On a small coaxial drone this head joins the lower rotor to its drive tube and carries two rocking pieces. The datum is the blade hub's pivot, a level axis through the mast. The bar's pivot lies 9.5 mm higher, turned 144° anticlockwise. Both pieces swing on 1 mm steel pins and have 6.84 mm of room along their pivots. The bar's ring, 3 mm high with an opening 5.2 mm wide, must stop at 14° either way. The 2.5 mm tube ends at +13.6 mm and has a flat 0.15 mm deep over its top 3.4 mm; a 1.5 mm shaft turns inside it. A bronze guide bush for that shaft, 2.5 mm across with 1.6 mm of body under its flange, sits on the tube's end. Torque peaks at 5.5 mN m and lift at 0.28 N; 50,000 a year.

The head is a slim acetal sleeve from −5 to +15.2 mm, with bosses for the two pivots. It is injection moulded, and the pin holes are drilled afterwards.

The bar's stop sets the sleeve's diameter. A ring with a 5.2 mm opening and 3 mm height touches a sleeve of 2 × (2.6 cos 14° − 1.5 sin 14°) = 4.32 mm at 14°, so no separate stop is needed.

The bore is 2.55 mm over most of its length and slides on the tube. Only the last 3.2 mm is tight, at 2.42 mm, with a key for the flat. This keeps the pressing force down. Above it the bore continues as the seat of the guide bush.

A through pin would cut the turning inner shaft, so each pivot takes two short pins that end at the tube. Their holes are 0.95 mm. The bosses are 6.6 mm long and leave 0.12 mm of play at each end.

CAD program (CadQuery, mm):

```python
"""Lower head."""

from math import cos, radians, sin
import cadquery as cq

PRESS = 0.05
SLIP = 0.05
TUBE_PRESS = 0.08
FRAME_Z = 83
FRAME_T = 0.9
INNER_HUB_H = 3.9
INNER_GEAR_Z = FRAME_Z + FRAME_T + 0.3
GUIDE_L = 2
FLANGE_T = 0.4
GUIDE_Z = INNER_GEAR_Z + INNER_HUB_H
TUBE_Z = GUIDE_Z + GUIDE_L
TUBE_D = 2.5
TUBE_L = 36
TUBE_FLAT = 0.15
LOWER_SEAT = 3.2
GUIDE_TOP = TUBE_Z + TUBE_L + GUIDE_L
LOWER_Z = 112.5
BAR_RISE = 9.5
BAR_LEAD = 54
LOWER_ROCK = 14
LOWER_HEAD = (-5, GUIDE_TOP - FLANGE_T - LOWER_Z)
PIN_D = 1
TRUNNION_BOSS_D = 2.6
TRUNNION_BOSS_HALF = 3.3
LUG_HALF = 1.2
BAR_RING_H = 3
BAR_WINDOW = 2.6


def both_sides(points):
    """An outline that is symmetric about x, from its half."""
    return [(x, -y) for x, y in points] + points[::-1]


def spun(*points):
    """A body of revolution about z through (radius, height) points."""
    return cq.Workplane("XZ").polyline(points).close().revolve(360, (0, 0, 0), (0, 1, 0))


def bore(d, mouth, end, lead_in=0.15):
    """A straight seat along z with a chamfered mouth."""
    way = 1 if end > mouth else -1
    return spun((0, mouth), (d / 2 + lead_in, mouth), (d / 2, mouth + way * lead_in), (d / 2, end), (0, end))


def flat(d, deep, start, end):
    """What a flat on its +x side takes off a shaft, between two heights; in a seat it stands as the key."""
    return (
        cq.Workplane("XY")
        .box(deep + 0.2, d, abs(end - start), centered=(False, True, True))
        .translate((d / 2 - deep, 0, (start + end) / 2))
    )


def dowel(d, length, edge):
    return cq.Workplane("XY").circle(d / 2).extrude(length).edges("%CIRCLE").chamfer(edge)


def head_d(rock):
    """The sleeve on which the bar's ring stops at that angle."""
    return round(2 * (BAR_WINDOW * cos(radians(rock)) - BAR_RING_H / 2 * sin(radians(rock))), 2)


def pivots(hand):
    """The places of a head's two pivots, each with its pin along z: the hub's, then the bar's. hand is 1 for the anticlockwise rotor."""
    turn = radians(hand * BAR_LEAD + 90)
    return [
        cq.Plane(origin=(0, 0, 0), xDir=(0, 0, -1), normal=(1, 0, 0)),
        cq.Plane(origin=(0, 0, BAR_RISE), xDir=(0, 0, -1), normal=(cos(turn), sin(turn), 0)),
    ]


def head(hand, rock, bottom, top):
    """A sleeve with a lug for the hub's pivot and two bosses for the bar's."""
    waist = head_d(rock) / 2 + 0.05
    sleeve = dowel(head_d(rock), top - bottom, 0.25).translate((0, 0, bottom))
    lug = (
        cq.Workplane("XY")
        .polyline(both_sides([(-TRUNNION_BOSS_HALF, LUG_HALF), (-0.5, waist), (0.5, waist), (TRUNNION_BOSS_HALF, LUG_HALF)]))
        .close()
        .extrude(TRUNNION_BOSS_D / 2, both=True)
    )
    bosses = cq.Workplane(pivots(hand)[1]).circle(TRUNNION_BOSS_D / 2).extrude(TRUNNION_BOSS_HALF, both=True)
    return sleeve.union(lug).union(bosses)


def pinned(blank, hand):
    """A head with its two pin holes, which are drilled."""
    body = blank
    for pivot in pivots(hand):
        for way in (1, -1):
            hole = bore(PIN_D - PRESS, way * TRUNNION_BOSS_HALF, 0)
            body = body.cut(cq.Workplane(obj=hole.val().moved(cq.Location(pivot))))
    return body


def shaft_bore(d, press, deep, mouth, end, seat):
    """A head's bore: it slides on its shaft, and only a short seat with a key is tight."""
    slip, tight = (d + SLIP) / 2, (d - press) / 2
    room = spun((0, mouth), (slip + 0.15, mouth), (slip, mouth + 0.15), (slip, end - seat - 0.2), (tight, end - seat), (tight, end), (0, end))
    return room.cut(flat(d, deep, end - seat, end))


def lower_bore():
    """The tube's seat, and over it that of the guide bush, on which the tube stops."""
    end = TUBE_Z + TUBE_L - LOWER_Z
    room = shaft_bore(TUBE_D, TUBE_PRESS, TUBE_FLAT, LOWER_HEAD[0], end, LOWER_SEAT)
    return room.union(bore(TUBE_D - TUBE_PRESS, LOWER_HEAD[1], end, 0.1))


def lower_head_blank():
    return head(1, LOWER_ROCK, *LOWER_HEAD).cut(lower_bore())


def make_lower_head():
    return pinned(lower_head_blank(), 1)


result = make_lower_head()
```
